Design the sleeve that latches a cassette's ear to a rack panel when a plunger is pushed through it. Distances are behind the ear's front.

- Ear: 1.14 mm coated, hole 6.9 mm, with three equal tongues 1.8 wide reaching in to 5.6 across. Hole and tongues are cut sizes, before 0.07 of powder on every edge. The sleeve enters from the front and must stay when the plunger is pulled.
- Panel: from 1.14 to 2.78, hole 6.4.
- Plunger, knob out: 4.5 shoulder ending 6.2 in front; 3.9 stem to 0; 3.2 seat from 0.4 to 3.2; 3.5 bead to 3.7; 1.6 neck from 4.8 to 6.8; then a 3.8 tip. It travels 4 mm inward and must stop there.

Knob out, the sleeve clicks through the panel by hand. Knob in, it holds 40 N. The knob may need 35 N at most. Indoors, -10 to 60 °C, 8,000 a year.

The sleeve has to flex at every use, so I mould it in PA6, a V0 grade. Three slots make three legs behind an 8.4 mm flange. They also let the ear's tongues in. After a sixth of a turn the tongues sit on flats in a 1.2 mm groove, which stop it turning back.

The legs' shoulder is 6.6 mm across, 0.1 a side over the panel's hole. Its 25 degree cone meets the hole's back edge at 2.78 mm. Inside, the bore is 4.0, and bulges at the tips close to 2.2. They lie in the neck with the knob out, catch the tip when it is pulled, and ride onto the 3.2 seat when it is pushed. The stem then backs the shoulder. The flange's front, at 2.2 mm, stops the plunger after 4.

The tool splits along the axis. Two cores meet at the bulges, and one carries the slot blades. Holding force needs a test.

The part in FreeCAD (millimetres):

```python
"""Latch grommet."""

from math import hypot, radians, tan

import FreeCAD as App
import Part
from FreeCAD import Vector

T = 1
COAT = 0.07  # powder on each face
PANEL_HOLE, PANEL_T = 6.4, 1.5
STACK = T + PANEL_T + 4 * COAT  # ear and panel, each coated on both faces
DRAFT = 0.5
LEGS, LEG_SLOT, GROMMET_D = 3, (0.8, 2.7), 6.6  # the slots widen from the axis to the outside
GROMMET_L = 6.8
KNOB_D = 8.4
COLLAR_H = 2.2
CLAMP_CONE, CLAMP_D = 25, PANEL_HOLE - 0.15  # degrees; slack diameter at the panel's back, which locking spreads by 0.2
GROMMET_BORE, WAIST_D, BULGE_D, BULGE_L, HEEL_RELIEF = 4, 5.7, 2.2, 0.8, 0.15
GROOVE_D, GROOVE_W, GROOVE_FLAT, BARB_D, BARB_L = 5.6, T + 0.2, 2.75, PANEL_HOLE - 0.2, 0.5  # takes the coated ear
LATCH_HOLE, TONGUE_W = GROMMET_D + 0.3, 1.8  # bayonet hole in the ear
RAMP = 40
AXIS = Vector(0, 0, 1)


def polygon_face(points):
    return Part.Face(Part.makePolygon(points + points[:1]))


def grommet_slot():
    """One slot along x, which widens along z by the draft."""
    narrow, wide, out = *(width / 2 for width in LEG_SLOT), LATCH_HOLE / 2
    growth = GROMMET_L * tan(radians(DRAFT)) * hypot(out, wide - narrow) / out
    bottom, top = (
        [
            Vector(0, -narrow - g, z),
            Vector(out, -wide - g, z),
            Vector(out, wide + g, z),
            Vector(0, narrow + g, z),
        ]
        for z, g in ((0, 0), (GROMMET_L, growth))
    )
    sides = [[bottom[i - 1], bottom[i], top[i], top[i - 1]] for i in range(4)]
    faces = [polygon_face(points) for points in (bottom[::-1], top, *sides)]
    return Part.Solid(Part.Shell(faces))


def ramp(rise, angle=RAMP):
    return rise / tan(radians(angle))


slot = grommet_slot()
bore, groove, barb, waist, crest, bulge = (d / 2 for d in (GROMMET_BORE, GROOVE_D, BARB_D, WAIST_D, GROMMET_D, BULGE_D))
waist_z, crest_z = (STACK + ramp(r - CLAMP_D / 2, CLAMP_CONE) for r in (waist, crest))
heel, heel_z = bulge + HEEL_RELIEF, GROMMET_L - BULGE_L  # the bulges bear on the plunger with their tips when spread

# Flange, groove for the ear, barb that centres in the panel's hole, clamping shoulder, nose and inner bulge
profile = [
    (bore, -COLLAR_H), (2.5, -COLLAR_H), (2.8, -1.7), (KNOB_D / 2, -1.4), (KNOB_D / 2, 0), (groove, 0),
    (groove + 0.1, GROOVE_W), (barb, GROOVE_W), (barb, GROOVE_W + BARB_L), (waist, waist_z),
    (crest, crest_z), (crest, crest_z + 0.3), (waist, crest_z + 1.5), (waist, heel_z), (2.3, GROMMET_L),
    (bulge, GROMMET_L), (heel, heel_z), (bore, heel_z - ramp(bore - heel)),
]
# Drawn towards -y, so that the seam falls in a slot
grommet = polygon_face([Vector(0, -r, z) for r, z in profile]).revolve(Vector(), AXIS, 360)
rim = min(grommet.Edges, key=lambda edge: edge.CenterOfMass.distanceToPoint(Vector(0, 0, -1.4)))
grommet = grommet.makeFillet(0.5, [rim])
for leg in range(LEGS):
    grommet = grommet.cut(slot.rotated(Vector(), AXIS, -90 + leg * 360 / LEGS))

# The ear's tongues click onto three flats, which keep the grommet from turning back
flat = Part.makeBox(T, 2 * TONGUE_W, GROOVE_W, Vector(GROOVE_FLAT, -TONGUE_W, 0))
for leg in range(LEGS):
    grommet = grommet.cut(flat.rotated(Vector(), AXIS, 90 + leg * 360 / LEGS))

result = grommet.removeSplitter()
Part.show(result)
```
